The top of an outer-rotor drone motor joins shaft, magnet ring and propeller hub, turning at up to 2,600 rpm and passing on 33 N·m and 540 N of lift. With the upper bearing's top face as zero, it stands on the bearing's inner ring, holds a 17 mm shaft whose 20 mm head rests on its upper face at 14 mm, and takes the hub there on four M5 screws at ±10 by ±19 mm. The magnet ring, 131.04 mm in bore and 136 mm outside, meets it at 5 mm height and runs only 0.6 mm from the stator; the windings reach up to 2.5 mm. Air must carry off the windings' heat, and rain must drain. Yearly need: 32,000.

The 0.6 mm air gap decides how this is made. The disc is die-cast in A380, then its shaft bore and the 131 mm spigot for the magnet ring are turned in one set-up, so they share an axis.

The bore is 16.97 mm, a press fit on the 17 mm shaft over 14 mm of length. The spigot reaches 4 mm into the magnet ring, which is glued on.

The disc is 7.5 mm thick near the hub, which gives the M5 screws one and a half diameters of thread, and thins to about 4.5 mm toward the rim, where less moment is left. Its underside stays 2.5 mm above the windings. Six windows between the spokes let air and water through.

The part in build123d (millimetres):

```python
"""Motor bell; the upper bearing's top face lies at z = 94."""

from math import acos, cos, radians, sin, tan
from build123d import *

TAP_DRILL = {2.5: 2.05, 3: 2.5, 4: 3.3, 5: 4.2, 6: 5, 8: 6.8, 10: 8.5}
MOTOR_R = 68
YOKE_R = 65.5
SHAFT_D = 17
BEARING_W = 10
BEARING_Z = (60, 84)
BELL_UNDER = 99
BELL_TOP = 108
YOKE_SCREW = (10, 19)
SIDE = Plane((0, 0, 0), (1, 0, 0), (0, -1, 0))      # sketches in x and z


def level(on, height):
    """The sketch plane at that z, or at that y for SIDE."""
    return on.offset(-height if on is SIDE else height)


def polar(radius, angle, centre=(0, 0)):
    return centre[0] + radius * cos(radians(angle)), centre[1] + radius * sin(radians(angle))


def four(x, y):
    return [(x, y), (-x, y), (-x, -y), (x, -y)]


def outline(points, radius=0):
    """A face from corners (x, y) or (x, y, radius)."""
    corners, edges = [], []
    for k, p in enumerate(points):
        at, r = Vector(p[:2]), p[2] if len(p) > 2 else radius
        a, b = ((Vector(points[i % len(points)][:2]) - at).normalized() for i in (k - 1, k + 1))
        half = acos(max(-1, a.dot(b))) / 2
        corners.append((at + a * (r / tan(half)), at + (a + b).normalized() * (r / sin(half) - r), at + b * (r / tan(half))) if r else (at,))
    for here, after in zip(corners, corners[1:] + corners[:1]):
        if len(here) == 3:
            edges.append(Edge.make_three_point_arc(*here))
        if (after[0] - here[-1]).length > 1e-6:
            edges.append(Edge.make_line(here[-1], after[0]))
    return Face(Wire(edges))


def pad(points, start, end, radius=0, draft=0, on=Plane.XY, edge=0):
    """An outline extruded from start to end; it narrows by the draft, and its far edge is rounded."""
    face = level(on, start) * outline(points, radius)
    way = level(on, end).origin - level(on, start).origin
    solid = Solid.extrude(face, way)
    if draft:
        walls = [f for f in solid.faces() if abs(f.normal_at().dot(on.z_dir)) < 0.01]
        solid = solid.draft(walls, Plane(level(on, start).origin, z_dir=way), draft)
    return solid.fillet(edge, solid.faces().sort_by(Axis((0, 0, 0), way))[-1].edges()) if edge else solid


def boss(at, diameter, start, end, draft=0, on=Plane.XY):
    a, b = (level(on, h).from_local_coords(at) for h in (start, end))
    length, plane = abs(end - start), Plane(a, on.x_dir, b - a)
    if draft:
        return Solid.make_cone(diameter / 2, diameter / 2 - length * tan(radians(draft)), length, plane)
    return Solid.make_cylinder(diameter / 2, length, plane)


def turned(profile, about=Axis.Z):
    """A profile of (radius, z) revolved about z, or of (x, radius) about x."""
    return Solid.revolve((SIDE if about == Axis.Z else Plane.XY) * outline(profile), 360, about)


def cut(*solids):
    add([s for part in solids for s in part.solids()], mode=Mode.SUBTRACT)


def join(*solids):
    add([s for part in solids for s in part.solids()])


def hole(at, along, d, depth, tap=0, ream=False):
    """A drilled hole, full size to that depth; tap: the depth of its thread."""
    return {"at": tuple(at), "along": tuple(along), "d": d, "depth": depth, "tap": tap, "ream": ream}


def drill(holes):
    tools = []
    for h in holes:
        r = h["d"] / 2
        core = TAP_DRILL[h["d"]] / 2 if h["tap"] else r
        thread = [(r, h["tap"]), (core, h["tap"])] if h["tap"] else []
        tools.append(Plane(h["at"], z_dir=h["along"]) * turned([(0, -0.5), (r, -0.5), *thread, (core, h["depth"]), (0, h["depth"] + 0.6 * core)]))
    cut(*tools)


def ring(bore, outside, start, end, on=Plane.XY):
    with BuildPart() as part:
        with BuildSketch(level(on, start)):
            Circle(outside / 2)
            Circle(bore / 2, mode=Mode.SUBTRACT)
        extrude(amount=start - end if on is SIDE else end - start)
    return part.part


BASE_TOP = BEARING_Z[1] + BEARING_W
BELL_BORE, BELL_CEILING = SHAFT_D - 0.03, [(14.5, BELL_UNDER + 1.5), (29, BELL_UNDER + 1.5), (52, BELL_UNDER)]
BELL_HOLES = [hole((x, y, BELL_TOP), (0, 0, -1), 5, 12, 10) for x, y in four(*YOKE_SCREW)]
raw = False

z = BELL_UNDER
with BuildPart() as part:
    join(turned([(8, BASE_TOP - 0.4), (11, BASE_TOP - 0.4), (11.3, BASE_TOP + 2), (14, BASE_TOP + 3), *BELL_CEILING, (YOKE_R - 3, z), (YOKE_R - 2.7, z - 4), (YOKE_R + 0.3, z - 4),
                 (YOKE_R + 0.5, z), (MOTOR_R, z), (MOTOR_R - 0.1, z + 3), (MOTOR_R - 4, z + 4), (52, z + 4.5), (30, BELL_TOP), (29, BELL_TOP + 0.4), (7.7, BELL_TOP + 0.4)]))
    cut(*[Rot(0, 0, a) * pad([polar(36, -21), polar(55, -24), (58, 0, 30), polar(55, 24), polar(36, 21)], BELL_TOP + 1, z - 1, 4, 3) for a in range(30, 360, 60)])
    if not raw:
        cut(boss((0, 0), BELL_BORE, 90, 110), boss((0, 0), 30, 90, BASE_TOP), boss((0, 0), 70, BELL_TOP, 110), ring(2 * YOKE_R, 2 * MOTOR_R + 2, 90, z))
        drill(BELL_HOLES)

result = part.part
```
